- Holds four upright 50.8 mm tubes of an air-cooled gas cooler in position. One plate sits at the bottom, on a 50 mm square post at its centre; an identical one spaces the tubes near the top, 1760 mm above it. The tubes are welded to both plates.
- Datum: the post's axis. Tube axes lie 171.1 out, on ±x and ±y.
- A sheet guard stands 285 out on +x, +y and -y and is fixed to the plates. The -x side is open.
- Load on the lower plate: about 20 kg at each tube, and a 32 kg guard shared by its three sides.
- Air must rise freely past finned sleeves, 200 across, round each tube.
- Tubes reach 200 °C.
- 40 a year.

A full plate would choke the draught, so this is a cross with arms 80 mm wide. Three arms reach the guard at 285 mm. The fourth stops at 211 mm, 40 mm past its tube's axis.

The inner corners have a 40 mm radius, so the plain arm starts 80 mm from the centre. There the tube's 196 N acts at 91 mm and, at 205 mm, 116 N from the guard and the 3.4 kg upper plate that it carries, together 42 N·m. In a section 80 x 6 mm that is about 87 MPa, and slightly further in it peaks near 90 MPa, reasonable for warm 304.

That is the weight alone. Welded as the brief has it, the plates wouldn't withstand the heat: tubes at 200 °C outgrow a guard at about 50 °C by 1760 x 17e-6 x 150 = 4.5 mm, and both would be fixed to both plates. Each plate's arms would have to bend 2.2 mm over the 114 mm from tube to guard. With the tube holding the arm square that is 1.5 x 185,000 x 6 x 2.2 / 114² = about 280 MPa, over twice the yield of 304 at 200 °C. A thinner plate is no way out: at 3 mm the heat would still give 140 MPa, and the weight some 350 MPa.

So the tubes are welded to the lower plate only. They slide in the upper one's holes, with over 0.2 mm of play left when hot, and the guard carries that plate. This departs from the brief, which has the tubes welded to both plates, so the lead engineer must agree to it before any cooler is welded.

The holes are 51.2 mm, 0.4 mm over the tube, and leave 14.4 mm of plate on each side. Outline and holes come off the laser in one cut, and using the same plate at top and bottom makes the tubes line up.

The part in build123d (millimetres):

```python
"""Cooler plate. A cross, which lets the draught through the fins; three of its arms reach the guard."""

from math import sqrt
from types import SimpleNamespace as Sizes
from build123d import *

BRANCH = Sizes(d=50.8, wall=1.6, elbow=121, tee=73)
COOLER_R = BRANCH.elbow * sqrt(2)
COOLER_PLATE_T = 6
COOLER_ARM = 80
GUARD_R = 285
CUT = Mode.SUBTRACT


def rod(d, z0, z1, *spots, mode=Mode.ADD):
    with Locations(*spots or [(0, 0)]), Locations((0, 0, (z0 + z1) / 2)):
        Cylinder(d / 2, abs(z1 - z0), mode=mode)


def bore(d, z0, z1, *spots):
    rod(d, z0, z1, *spots, mode=CUT)


COOLER_PASSES = [(-COOLER_R, 0), (0, COOLER_R), (COOLER_R, 0), (0, -COOLER_R)]

with BuildPart() as p:
    with BuildSketch() as cross:
        Rectangle(COOLER_ARM, 2 * GUARD_R)
        with Locations((GUARD_R, 0)):
            Rectangle(GUARD_R + COOLER_R + COOLER_ARM / 2, COOLER_ARM, align=(Align.MAX, Align.CENTER))
        fillet(cross.vertices().sort_by_distance((0, 0, 0))[:4], COOLER_ARM / 2)
    extrude(amount=COOLER_PLATE_T)
    bore(BRANCH.d + 0.4, 0, COOLER_PLATE_T, *COOLER_PASSES)  # the tubes are welded to the lower plate only, and slide in the upper one

result = p.part
```
